Under a small sliding plate in a door latch, a spring must hold the plate up in its notches with at least 0.5 N, yet let a fitter press it down 1.65 mm with no more than 6 N when setting the latch to the door. At rest 2.18 mm lies between the plate and the case's floor; the plate has two pips, 2 mm across and 0.45 mm high, 5 mm apart across the latch, with 2.4 mm of free plate in front of their line and 2.5 mm behind. The floor is open out to 6.8 mm from the centre line and solid from there to 9.9 mm, and the spring must travel with the plate; 200,000 a year, indoors.

Pressed down, the plate leaves barely half a millimetre under it, which rules out a coil. A bowed leaf can go almost flat.

It is hard spring strip, 0.15 mm thick and 4.6 mm wide, to stay within the free plate round the pips. Its feet stand 9 mm either side of the centre line, past the opening and on the solid floor. Two 2.2 mm holes drop over the pips, so the leaf slides along with the plate.

The leaf is bowed 0.5 mm higher than its space. As a beam its rate is about 48 x 266 / 18.6³ = 2 N/mm, which gives 1 N at rest. Past 3 N or so the crown lies flat against the plate and the leaf stiffens. Pressed down, only the outer 6.3 mm each side still bend, and with a free radius of 17 mm that takes about 2 x 266 / (17 x 6.3) = 5 N, within the 6 N.

Straightening it from a free radius of 17 mm costs about 206,000 x 0.075 / 17 = 900 MPa, and more beside the holes. Hence strip of 1,600 MPa; that stress comes only when the latch is set. It is blanked and bowed in a press, then phosphated.

The model, in CadQuery:

```python
"""Follower spring. A bowed leaf: its feet slide on the case, and its crown keeps the follower up in the notches.
Drawn as fitted, 2.18 mm high; it is made 2.68 mm high, free."""

from math import asin, cos, degrees, radians, sin
import cadquery as cq

GAP = 3.7
LINK_T = 1.52
PIPS = (6.5, 2.5)
PIPS_D = 2
LEAF_T, LEAF_W, LEAF_Y = 0.15, 4.6, 9
LEAF_R = (LEAF_Y ** 2 / (GAP - LINK_T - LEAF_T) + GAP - LINK_T - LEAF_T) / 2
LEAF_ANGLE = degrees(asin(LEAF_Y / LEAF_R))


def polar(r, angle):
    return r * cos(radians(angle)), r * sin(radians(angle))


def sector(workplane, r0, r1, a0, a1):
    middle = (a0 + a1) / 2
    return (
        workplane.moveTo(*polar(r0, a0))
        .threePointArc(polar(r0, middle), polar(r0, a1))
        .lineTo(*polar(r1, a1))
        .threePointArc(polar(r1, middle), polar(r1, a0))
        .close()
    )


leaf = sector(
    cq.Workplane("YZ", origin=(0, 0, -LEAF_R - LEAF_T)),
    LEAF_R, LEAF_R + LEAF_T, 90 - LEAF_ANGLE, 90 + LEAF_ANGLE,
).extrude(LEAF_W / 2, both=True)

pips = (
    cq.Workplane("XY")
    .pushPoints([(0, -PIPS[1]), (0, PIPS[1])])
    .circle(PIPS_D / 2 + 0.1)
    .extrude(GAP / 2, both=True)
)

result = leaf.cut(pips)
```
